To brake a hose reel, this small piece rubs on a hand-turned stainless axle of 29.6 mm, pushed radially down a 6.6 mm guide hole by a coil spring of 1.2 mm wire, 6.3 mm outside and 3.9 mm inside. An M8 screw above the spring sets the drag; the spring gives 85 N at 11 mm length and is solid at about 9 mm, and from 11 mm on the screw must push this piece directly, with up to 250 N, to park the reel. It has to go in and out through the screw's own threaded insert, whose core is 6.6 mm, and it gets wet daily; we need 1,500 a year.

Two jobs meet here: a sprung drag and a hard stop for parking. The head is 6.4 mm across, so it passes the insert's core and slides in the guide hole, and 4 mm long. A 3.6 mm stem stands inside the spring with 0.3 mm of play on the diameter.

The stem's length sets the change from drag to parking. At 11 mm the screw reaches it 2 mm before the spring goes solid, so the spring is never crushed. Its end, 3.1 mm across inside a 0.25 mm chamfer, carries 250 N at 33 MPa.

Brass C360 is softer than the stainless axle, so the cheap pad wears first, and it does not rust. It is turned from bar in one chucking and tumbled to remove burrs.

CAD program (OpenSCAD, mm):

```openscad
// Drag pad.

$fn = 96;

EDGE = 0.5;
PAD_D = 6.4;
PAD_L = 4;
PAD_STEM_D = 3.6;
SPRING_L = 11;

module drag_pad() {
    chamfer = EDGE / 2;

    rotate_extrude()
        polygon([
            [0, -PAD_L],
            [PAD_D / 2, -PAD_L],
            [PAD_D / 2, 0],
            [PAD_STEM_D / 2, 0],
            [PAD_STEM_D / 2, SPRING_L - chamfer],
            [PAD_STEM_D / 2 - chamfer, SPRING_L],
            [0, SPRING_L]
        ]);
}

drag_pad();
```
